- Index finger of a prosthetic hand. It has no joints and closes against a thumb.
- Datum, hand shut: axis of the Ø4 tie rod in the knuckle block; x forward, z up. The block is Ø15 round this axis.
- The tip meets the thumb's pad at about x 36, z −34.5. That pad is 15 mm wide, centred 10.5 mm towards the middle finger, which sits 17 mm away.
- A steel strip 3 mm thick carries the finger. It leaves at 21° below forward; at 22 mm its tongue turns down to 46° and ends 14 mm further on, tapering from 5.7 to 1.8 mm high. Before the bend its crest stands up through the finger's back, 8.8 mm above the strip's line at the datum and 5.6 where it ends, at 20.5 mm.
- Cross pin: Ø2.5 × 10, 11 mm along the strip's line and 1.5 above. It shouldn't show from outside.
- A bonded rubber cap, 1.2 mm thick, covers gripping side and tip.
- Pinch 40 N; at worst 155 N at the tip, 61 mm from the hinge.
- Sweat, drops. 300 a year.

Two fixed bends bring the tip round to the thumb: 22 mm at 21°, 16.5 at 46° and 15.5 at 69°. The tip also leans 3 mm towards the middle finger. Without that only about 2 mm of its width would meet the thumb's pad, and with it about 5 do.

A slot 3.4 mm wide takes the strip from behind, with 0.15 mm over and under the tongue. The pin's hole is blind and opens towards the middle finger, where it is hidden. Reamed to 2.45 mm it grips the pin; as printed, the hole can be a tenth or two out. The root is hollowed to Ø15.6 to clear the knuckle.

The rubber is let in by 1.2 mm over a core that runs right to the tip, so a pinch presses on nylon and doesn't fold the cap.

Past the tongue, just short of the second bend, the nylon is alone. There 155 N × 15.5 mm = 2.4 N m over some 85 mm³ gives 28 MPa, against about 48 for printed PA12. The tongue's end may still dent it in that rare case. Powder printing makes the blind curved slot without a core.

The part in build123d (millimetres):

```python
"""Index finger, in the hand's coordinates: the tie rod's axis lies at x 59.16, z 15.72, and the strip's middle at y -25.5; y runs towards the middle finger."""

import functools
import math
from bisect import bisect
from itertools import accumulate
from build123d import *

PRESS = 0.05
KNUCKLE = (48, 18.5)
KNUCKLE_D = 15
KNUCKLE_LENGTH = 11.5
KNUCKLE_SLOPE = -14
FINGER_PITCH = 17
FINGERS = {"index": (-1.5 * FINGER_PITCH, -22.5, (22, 16.5, 15.5)), "middle": (-0.5 * FINGER_PITCH, -7.5, (22, 16.5, 15.5)),
           "ring": (0.5 * FINGER_PITCH, 7.5, (20, 16, 14)), "little": (1.5 * FINGER_PITCH, 24, (17.5, 11.5, 10.5))}
FINGER_SLOPES = (-21, -46, -69)
FINGER_ROOT, FINGER_TIP = (13, 11.8), (10.6, 8.4)  # width, height
FINGER_BEND_R, FINGER_FULLNESS = 8, 3
NAIL_LENGTH, NAIL_STEP = 6, 1
SOFT_TIP = 4  # beyond the nail step, the pad wraps the core all round
PAD_DEPTHS = (3.3, 2, 0)  # of the pad's seat from the middle line, at the two bends and the tip
PAD_T, CORE_BEND_R = 1.2, 16  # each pad is let in by so much, and caps a nylon core that runs to the tip with eased bends
STRIP_SLOT = 3.4
STRIP_UNDER = -1.5
TONGUE_ROOT, TONGUE_TIP, TONGUE_SHORT, TONGUE_PLAY = 4.2, (-0.4, 1.4), 2.5, 0.15  # the strip's tongue runs on round the first bend, nearly to the second
STRIP_PIN = (11, 1.5)
STRIP_PIN_D = 2.5
STRIP_PIN_TIP = 3.8


def polar(centre, radius, angle):
    return centre[0] + radius * math.cos(math.radians(angle)), centre[1] + radius * math.sin(math.radians(angle))


def side(y):
    """The side view (X, Z) at y; it is extruded towards -Y."""
    return Plane.XZ.offset(-y)


def on_y(place, y):
    return place[0], y, place[1]


def bar(d, start, end, mode=Mode.ADD):
    way = Vector(end) - Vector(start)
    add(Solid.make_cylinder(d / 2, way.length, Plane(Vector(start), z_dir=way)), mode=mode)


def hole(d, start, end):
    bar(d, start, end, Mode.SUBTRACT)


def prism(plane, corners, depth):
    return Solid.extrude(Face(Wire.make_polygon([plane.from_local_coords(c) for c in corners])), plane.z_dir * depth)


def oval(x, y0, y1, depth, fullness):
    """The outline across X at x, from y0 to y1 and depth to each side; fullness 2 is an ellipse."""
    y, half, edges = (y0 + y1) / 2, (y1 - y0) / 2, []
    for high in (depth, -depth):
        turns = [k * math.pi / 400 for k in range(401)]
        rise = [abs(math.sin(t)) ** (2 / fullness) if 0 < k < 400 else 0 for k, t in enumerate(turns)]
        fine = [Vector(x, y + half * math.copysign(abs(math.cos(t)) ** (2 / fullness), math.cos(t)), high * r) for t, r in zip(turns, rise)]
        run = [0, *accumulate((b - a).length for a, b in zip(fine, fine[1:]))]
        spots = [(bisect(run, s := run[-1] * k / 12) - 1, s) for k in range(1, 12)]
        points = [fine[0], *(fine[i] + (fine[i + 1] - fine[i]) * ((s - run[i]) / (run[i + 1] - run[i])) for i, s in spots), fine[-1]]
        ways = [Vector(0, 0, way * high).normalized() * (run[-1] / 12) for way in (1, -1)]
        edges.append(Edge.make_spline(points, ways, parameters=list(range(13)), scale=False))
    return Wire(edges)


def joints_of(start, lengths, slopes):
    points = [start]
    for length, slope in zip(lengths, slopes):
        points.append(polar(points[-1], length, slope))
    return points


def digit(start, lengths, slopes, ys, root, tip, bend=FINGER_BEND_R):
    """A finger or thumb: lofted along its bent middle line, tapering to a round tip."""
    with BuildLine(Plane.XZ) as middle:
        FilletPolyline(*joints_of(start, lengths, slopes), radius=bend)
    line, dome = middle.wire(), 0.5 * tip[1]
    shaft = line.length - dome
    stations = [(shaft * k / 19, 1) for k in range(20)] + [(shaft + dome * math.sin(math.radians(a)), math.cos(math.radians(a))) for a in (24, 46, 64, 80)]
    sections = []
    for run, size in stations:
        t = run / line.length
        width, height = ((a + (b - a) * t) * size for a, b in zip(root, tip))
        ahead = line.tangent_at(t)
        at = Plane(line.position_at(t) + Vector(0, ys[0] + (ys[1] - ys[0]) * t * t, 0), ahead, ahead.cross(Vector(0, 1, 0)))
        sections.append(at * oval(0, -width / 2, width / 2, height / 2, FINGER_FULLNESS))
    return Solid.make_loft(sections)


TIE = polar(KNUCKLE, KNUCKLE_LENGTH, KNUCKLE_SLOPE)


@functools.cache
def finger_skin(name):
    root_y, tip_y, lengths = FINGERS[name]
    return digit(TIE, lengths, FINGER_SLOPES, (root_y, tip_y), FINGER_ROOT, FINGER_TIP)


FAR = 60


def beside(point, slope, run, rise):
    """The point that lies run along a line of that slope and rise to its left."""
    return polar(polar(point, run, slope), rise, slope + 90)


def pad_room(start, lengths, slopes, depths, height, way, soft=SOFT_TIP):
    """All that lies beyond the edge of a grip pad, on the left (way 1) or right (way -1) of the middle line, and the last soft of the tip."""
    _, first, second, tip = joints_of(start, lengths, slopes)
    end = [(-soft, depths[2]), (-2 * NAIL_LENGTH + soft, -height), (3, -height)] if soft else [(3, depths[2])]
    seat = [beside(first, slopes[0], -3, way * 12), beside(first, slopes[0], -3, way * depths[0]), beside(first, (slopes[0] + slopes[1]) / 2, 0, way * depths[0]),
            beside(second, (slopes[1] + slopes[2]) / 2, 0, way * depths[1]), *(beside(tip, slopes[2], run, way * rise) for run, rise in (*end, (3, 14)))]
    return prism(side(FAR), seat, 2 * FAR)


def nail_room(start, lengths, slopes, height, way):
    tip, level = joints_of(start, lengths, slopes)[-1], height / 2 + 0.3 - NAIL_STEP
    corners = [(-NAIL_LENGTH - 0.5, level + 3), (-NAIL_LENGTH, level), (2, level - 0.8), (2, level + 3)]
    return prism(side(FAR), [beside(tip, slopes[2], run, way * rise) for run, rise in corners], 2 * FAR)


def finger_pad_room(name, soft=SOFT_TIP):
    return pad_room(TIE, FINGERS[name][2], FINGER_SLOPES, PAD_DEPTHS, FINGER_TIP[1], -1, soft)


def finger_nail_room(name):
    return nail_room(TIE, FINGERS[name][2], FINGER_SLOPES, FINGER_TIP[1], 1)


def pad_core(start, lengths, slopes, ys, root, tip, way):
    """The nylon that lies under a pad: the digit, less the pad's thickness all round."""
    core = digit(start, (*lengths[:2], lengths[2] - PAD_T), slopes, ys, *([size - 2 * PAD_T for size in end] for end in (root, tip)), CORE_BEND_R)
    return core - nail_room(start, lengths, slopes, tip[1] - 2 * PAD_T, way)


@functools.cache
def finger_core(name):
    root_y, tip_y, lengths = FINGERS[name]
    return pad_core(TIE, lengths, FINGER_SLOPES, (root_y, tip_y), FINGER_ROOT, FINGER_TIP, 1)


def on_finger(run, rise):
    return beside(TIE, FINGER_SLOPES[0], run, rise)


def tongue_corners(name, play=0):
    """From under the first bend, round the tongue's tip and back to the crest's end."""
    first, second, _ = FINGERS[name][2]
    bend, reach, (under, over) = on_finger(first, 0), second - TONGUE_SHORT + 2 * play, TONGUE_TIP
    return [on_finger(first - 0.5, STRIP_UNDER - play), beside(bend, FINGER_SLOPES[1], reach, under - play), beside(bend, FINGER_SLOPES[1], reach, over + play),
            on_finger(first - 1.5 + 2.5 * play, TONGUE_ROOT + play)]


def inwards(name):
    return -math.copysign(1, FINGERS[name][0])


name = "index"

y, _, lengths = FINGERS[name]
length, pin, tongue = lengths[0], on_finger(*STRIP_PIN), tongue_corners(name, TONGUE_PLAY)
with BuildSketch() as slot:
    Polygon(on_finger(0, STRIP_UNDER - TONGUE_PLAY), *tongue, polar(tongue[-1], 9, FINGER_SLOPES[0] + 90), on_finger(0, 12), align=None)
    fillet(slot.vertices().sort_by_distance((*tongue[0], 0))[0], 5)
with BuildPart() as finger:
    add(finger_skin(name))
    add(finger_pad_room(name) - finger_core(name), mode=Mode.SUBTRACT)
    add(finger_nail_room(name), mode=Mode.SUBTRACT)
    hole(KNUCKLE_D + 0.6, on_y(TIE, -FAR), on_y(TIE, FAR))
    extrude(side(y) * slot.sketch, amount=STRIP_SLOT / 2, both=True, mode=Mode.SUBTRACT)
    hole(STRIP_SLOT - 0.2, on_y(on_finger(length - 1.4, TONGUE_ROOT - 2), y), on_y(on_finger(length - 1.4, 12), y))  # the slot's round end
    hole(STRIP_PIN_D - PRESS, on_y(pin, y - inwards(name) * (STRIP_PIN_TIP + 0.6)), on_y(pin, y + inwards(name) * 10))

result = finger.part
```
